The robot's slewing ring sits in a round pan sunk through the base plate. Design the ring by which that pan hangs.

Datums are the column's axis and the base plate's top. The plate has a 720 mm bore and eight M16 threads on a 770 circle, 11° to each side of the diagonals. The pan's wall is 696 mm inside and 712 outside, and ends level with the plate's top. A 690 mm turntable turns inside, with a rubber wiper round its rim, 6 to 11 mm above the plate, that needs a face to run on. A stop lug sweeps round 31 mm above the plate, from 340 mm outward.

A stop block stands at radius 410, 16° counter-clockwise from the plate's front (-Y) as seen from above: 80 mm deep, 64 wide at its middle, each flank opening outward by 15°. Two M16 screws hold it down on the plate. Buffers hit it sideways with up to 20 kN, and its screws should not take that in shear. The tipping moment is 5.8 kN m. Sixty a year.

The height under the lug decides the thickness. An M16 head is 16 mm high, so a 12 mm plate leaves 3 mm below the lug. The ring is laser-cut from S235, drilled and bevelled, then welded to the pan's wall and painted. The wall stands only 4 mm clear of the plate's bore, and the smallest usual fillet, 3 mm in the throat, has a 4.2 mm leg, which would keep the ring off its seat. So nothing is welded outside. The lower edge of the ring's bore has a 5 mm bevel instead, which is filled from inside the pan and ground flush with the bore. It ends 1 mm below the wiper, and the ring still rests on the outer 3 mm of the wall's 8 mm edge while it is welded. The model below shows the ring alone, before welding.

Its 696 mm bore continues the wall's inside, and the turntable's wiper runs on it with 3 mm of gap to bridge. The outside is 820 mm, which gives a 50 mm wide seat on the base plate and 16 mm of metal outside the screw holes. The moment pulls the worst screw with 3.8 kN (4 x 5.8 / (8 x 0.77)), little for an M16.

A notch in the rim takes the stop block with 0.2 mm of play on its three sides. The block then bears on the notch's flank: 20 kN on about 40 x 12 mm is 42 MPa. Behind the notch 22 mm of ring remain. As the flanks open outward, buffer and notch also squeeze the block outward, with 2 x 20 x sin 15° = 10 kN, and no side of the notch stops that. The block's screws must hold it by friction: at a coefficient of 0.1 that takes 104 kN of clamping, and two M16 of class 8.8, fully tightened, give about 150.

CAD program (CadQuery, mm):

```python
"""Pan flange."""

import math
import cadquery as cq


def circle_of(pcd, count, start=0, at=(0, 0)):
    turns = [math.radians(start + 360 * k / count) for k in range(count)]
    return [(at[0] + pcd / 2 * math.cos(t), at[1] + pcd / 2 * math.sin(t)) for t in turns]


SIDES = (-1, 1)
CLEAR = {4: 4.5, 5: 5.5, 6: 6.6, 8: 9, 10: 11, 12: 13.5, 16: 17.5}  # ISO 273 clearance holes
FLANGE_OD, FLANGE_T, PAN_ID = 820, 12, 696
WELD_BEVEL = 5  # the pan's wall is welded on from inside, as a fillet outside would meet the base plate; ends below the wiper
FLANGE_BOLTS = [p for s in SIDES for p in circle_of(770, 4, 45 + 11 * s)]
LUG_ANGLE = 106
STOP_BLOCK = (80, 64, 100)
STOP_WEDGE = 15
STOP_PLAY = 0.2


def stop_outline(play=0):
    """A wedge, so that a buffer meets it squarely at half its stroke."""
    deep, wide, _ = STOP_BLOCK
    half = lambda x: wide / 2 + play + x * math.tan(math.radians(STOP_WEDGE))
    x = deep / 2 + play
    return [(-x, -half(-x)), (x, -half(x)), (x, half(x)), (-x, half(-x))]


stop = (
    cq.Workplane("XY")
    .polyline(stop_outline(STOP_PLAY))
    .close()
    .extrude(FLANGE_T)
    .translate((FLANGE_OD / 2, 0, 0))
    .rotate((0, 0, 0), (0, 0, 1), LUG_ANGLE + 180)
)

flange = (
    cq.Workplane("XY")
    .circle(FLANGE_OD / 2)
    .circle(PAN_ID / 2)
    .extrude(FLANGE_T)
    .faces("<Z")
    .edges(cq.selectors.RadiusNthSelector(0))
    .chamfer(WELD_BEVEL)
    .cut(stop)
    .faces(">Z")
    .workplane(origin=(0, 0, 0))
    .pushPoints(FLANGE_BOLTS)
    .hole(CLEAR[16])
)

result = flange
```
